Please design the hand-side half of a wrist hinge on a worn splint. It straddles the wrist and holds the rail that carries the whole hand unit.

Datum: the hinge axis, at mid-width. The forearm-side arch lies outside yours: its inner faces stand 45 mm to each side, its underside 45.5 mm above the axis, with 30 mm inside corner radii. A rubber friction disc, 1 mm thick and 20 mm across, is squeezed between the two at each pivot. An M4 thumb knob enters from outside on the axis and needs a thread on your side.

Two M4 screws in the outer arch point inward, 12.1 mm from the axis. Seen from your part they swing from 4.5 degrees ahead of upright to 13.5 degrees behind it, and must stop there.

The hand rail's flat underside is 43.5 mm above the axis, with M3 threads 16 and 32 mm ahead of it. Worst load: 8.4 N m of bending at the nearer thread. 500 a year.

The part is a strip bent over the wrist with a tongue reaching forward, so I cut it flat by laser and roll both corners to 26 mm inside radius. No tool has to be paid for.

The sheet is 3 mm 7075-T6. Its legs' outer faces stand 44.2 mm from the middle, which leaves 0.8 mm for the 1 mm disc and so squeezes it. Its top lies at 43.5 mm, directly under the rail.

Bending grows toward the hinge, so the tongue widens from 16 mm at its tip to 42 mm at the band. At the nearer screw it is about 33 mm wide, less a 3.4 mm hole: 8,400 / (29.7 × 3² / 6) = 190 MPa. The hole's edge sees about twice that, 380 MPa, against a yield point of some 470 MPa, which is why I avoid a softer alloy and don't countersink the holes.

Clinch nuts give the knobs their steel threads. They are of the hardened type, for sheet up to 90 HRB, since 7075-T6 is too hard for common ones; their holes are drilled in line after rolling. Curved slots, 4.2 mm wide, take the stop screws.

The model, in build123d:

```python
"""Inner arch."""

import math
from typing import NamedTuple
from build123d import *

RAIL_BOTTOM = -36.5
TONGUE_SCREW_Y = (44, 60)
WRIST_Y, WRIST_Z, FOREARM_TILT, WRIST_RANGE = 76, -80, 4.5, (-12, 6)
INNER_ARCH = 3
ARCH_GAP = 0.8
DISC_RADIUS = 10
OUTER_HALF = 45
INNER_HALF, INNER_TOP, INNER_RADIUS, INNER_BAND = OUTER_HALF - ARCH_GAP - INNER_ARCH, RAIL_BOTTOM - WRIST_Z - INNER_ARCH, 26, (-5, 10)
INNER_LEG, TONGUE_TIP, TONGUE_ROOT = -10.5, 16, 42  # front edge of the legs; widths of the tongue under the hand rail
WRIST_STOP, WRIST_STOP_RADIUS, WRIST_STOP_ANGLE = 4, 12.1, 12  # screws in the middle of the outer arch's band, so far behind the upright
NEUTRAL = 0.5


class Bend(NamedTuple):
    """A bend of a blank. It begins at `start` and runs `length` along `way`; a positive angle folds up."""
    start: Vector
    way: Vector
    angle: float
    radius: float
    length: float
    axis: Axis

    def curl(self, share=1.0):
        """Takes the flat at that share of the bend to where it lies after bending."""
        about = Pos(self.axis.position)
        return about * Location((0, 0, 0), self.axis.direction, self.angle * share) * about.inverse() * Pos(self.way * (-self.length * share))


def bend(start, way, angle, radius, t, neutral=NEUTRAL):
    start, way = Vector(start), Vector(way).normalized()
    axis = Axis((start.X, start.Y, t + radius if angle > 0 else -radius), (way.Y, -way.X, 0))
    return Bend(start, way, angle, radius, math.radians(abs(angle)) * (radius + neutral * t), axis)


def facet(angle, reach, taper=0.0):
    """A face of a former round the y axis: its angle from the top, its distance at y = 0, and how that grows along y."""
    across = Vector(math.sin(math.radians(angle)), 0, math.cos(math.radians(angle)))
    return Plane(across * reach, x_dir=(across.Z, 0, -across.X), z_dir=across - Vector(0, taper, 0))


def moved(place, point):
    return (place * Pos(point)).position


def lie(base, chain):
    """Where the blank lies after a chain of bends."""
    place = base.location
    for b in chain:
        place = place * b.curl()
    return place


def over(base, faces, t, before=(), up=False):
    """The bends that take a blank from the base over further (face, radius) of a former; up: the blank lies on it face down, after the bends `before`."""
    chain, sense = [*before], -1 if up else 1
    for face, radius in faces:
        here = Plane(lie(base, chain))
        point, normal = here.to_local_coords(face.origin), here.to_local_coords(here.origin + face.z_dir * sense)
        way, angle = Vector(normal.X, normal.Y).normalized() * sense, math.acos(normal.Z)
        corner = sense * point.dot(normal) / math.sin(angle)
        chain.append(bend(way * (corner - (radius + t * up) * math.tan(angle / 2)), way, -sense * math.degrees(angle), radius, t))
    return chain


class Blank(NamedTuple):
    """A flat outline, its thickness, the plane of the part that stays flat, and the chains of bends that leave it."""
    flat: Face
    t: float
    base: Plane
    chains: list

    def point(self, x, y, z):
        """Where a point of the flat lies after bending."""
        point, place = Vector(x, y, z), self.base.location
        for chain in self.chains:
            if (point - chain[0].start).dot(chain[0].way) > 0:
                for b in chain:
                    share = (point - b.start).dot(b.way) / b.length
                    place = place * b.curl(min(max(share, 0), 1))
                    if share < 1:
                        break
                break
        return moved(place, point)


def between(faces, b, low, high):
    """The parts of flat faces that lie from low to high past the start of a bend."""
    side = Vector(-b.way.Y, b.way.X) * 900
    strip = Face(Wire.make_polygon([b.start + b.way * d + side * s for d, s in ((low, -1), (high, -1), (high, 1), (low, 1))]))
    return [part for face in faces for common in [face.intersect(strip)] if common for part in common.faces()]


def curled(faces, b, t):
    """The bent zone of a blank: a ring segment, trimmed square to the sheet along the blank's edges."""
    zone = between(faces, b, -0.2, b.length + 0.2)
    share = lambda p: (p - b.start).dot(b.way) / b.length
    lift = lambda p, z: moved(b.curl(share(p)), (p.X, p.Y, z))
    along = [(e @ (k / 4) - b.start).dot(b.axis.direction) for f in zone for e in f.edges() for k in range(5)]
    ends = [b.start + b.axis.direction * v for v in (min(along) - 3, max(along) + 3)]
    ring = Solid.revolve(Face(Wire.make_polygon([*ends, *(p + Vector(0, 0, t) for p in ends[::-1])])), abs(b.angle), b.axis if b.angle > 0 else -b.axis)
    cuts = [[e @ (k / 12) for k in range(13)] for f in zone for e in f.edges() if -0.19 < share(e @ 0.5) * b.length < b.length + 0.19]
    knives = [Face.make_surface_from_curves(*(Edge.make_spline([lift(p, z) for p in cut], parameters=list(range(13))) for z in (-0.3, t + 0.3))) for cut in cuts]
    inside = [lift(sum(corners, Vector()) / 3, t / 2) for f in between(faces, b, 0, b.length) for points, triangles in [f.tessellate(0.02)]
              for corners in [max(([points[i] for i in three] for three in triangles), key=lambda c: (c[1] - c[0]).cross(c[2] - c[0]).length)]]
    return [part for part in ring.split(Compound(knives), Keep.ALL) if any(part.is_inside(p) for p in inside)]


def folded(blank):
    """The solid that a blank becomes."""
    middle, parts = [blank.flat], []
    plate = lambda faces, place: [place * Solid.extrude(f, (0, 0, blank.t)) for f in faces]
    for chain in blank.chains:
        rest, place = between(middle, chain[0], -1, 900), blank.base.location
        middle = between(middle, chain[0], -900, 0)
        for b, after in zip(chain, [*chain[1:], None]):
            if not between(rest, b, 0, 900):
                break
            parts += [place * part for part in curled(rest, b, blank.t)]
            place, flat = place * b.curl(), between(rest, b, b.length, 900)
            parts += plate(between(flat, after, -900, 0) if after else flat, place)
            rest = between(rest, b, b.length - 1, 900)
    first, *others = plate(middle, blank.base.location) + parts
    return first.fuse(*others, tol=2e-3)


def outline(corners, mirrored=False):
    """A flat face through (x, y, corner radius); mirrored: the corners give the half at +x."""
    corners = [*corners, *((-x, y, r) for x, y, r in corners[::-1] if x)] if mirrored else corners
    with BuildSketch() as sketch:
        Polygon(*[c[:2] for c in corners], align=None)
        for x, y, r in corners:
            if r:
                fillet(sketch.vertices().sort_by_distance((x, y, 0))[0], r)
    return sketch.face()


def drilled(flat, holes, slots=()):
    """A flat face less round holes (x, y, diameter) and slots (from, to, width)."""
    with BuildSketch() as sketch:
        add(flat)
        for x, y, d in holes:
            with Locations((x, y)):
                Circle(d / 2, mode=Mode.SUBTRACT)
        for a, b, width in slots:
            with Locations((Vector(a) + Vector(b)) / 2):
                SlotCenterPoint((0, 0), (Vector(b) - Vector(a)) / 2, width, mode=Mode.SUBTRACT)
    return sketch.face()


CLEARANCE = {2: 2.2, 2.5: 2.7, 3: 3.4, 4: 4.5}
CLINCH_HOLE = 5.4


def arch(flat, t, half, top, radius):
    base = Plane.XY.offset(top)
    return Blank(flat, t, base, [over(base, [(facet(side * 90, half), radius)], t) for side in (1, -1)])


def arch_pivot(t, half, top, radius):
    """How far along an arch's blank its pivot lies."""
    return half + top - 2 * radius + math.pi / 2 * (radius + NEUTRAL * t)


INNER_FORM = (INNER_ARCH, INNER_HALF, INNER_TOP, INNER_RADIUS)
INNER_PIVOT = arch_pivot(*INNER_FORM)


def inner_arch_blank():
    """Its tongue widens toward the band, as the bending moment from the hand rail grows."""
    front, rear, tongue = *INNER_BAND, TONGUE_SCREW_Y[0] - WRIST_Y - 5
    corners = [(TONGUE_TIP / 2, tongue, 3), (TONGUE_ROOT / 2, front, 13), (INNER_PIVOT - 30, front, 12), (INNER_PIVOT - 20, INNER_LEG, 10),
               (INNER_PIVOT + DISC_RADIUS, INNER_LEG, 10), (INNER_PIVOT + DISC_RADIUS, rear, 10)]
    holes = [*((side * INNER_PIVOT, 0, CLINCH_HOLE - 0.4) for side in (1, -1)), *((0, y - WRIST_Y, CLEARANCE[3]) for y in TONGUE_SCREW_Y)]
    first, last = (FOREARM_TILT - WRIST_STOP_ANGLE - a for a in WRIST_RANGE)
    with BuildSketch() as flat:
        add(drilled(outline(corners, True), holes))
        for side in (1, -1):  # the wrist's stop screws run in these slots
            SlotArc(CenterArc((side * INNER_PIVOT, 0), WRIST_STOP_RADIUS, 90 + side * (90 + first), side * (last - first), mode=Mode.PRIVATE), WRIST_STOP + 0.2, mode=Mode.SUBTRACT)
    return arch(flat.face(), *INNER_FORM)


with BuildPart() as piece:
    add(folded(inner_arch_blank()))
    with Locations(Plane.YZ.offset(INNER_HALF + INNER_ARCH)):
        Hole(CLINCH_HOLE / 2)

result = piece.part
```
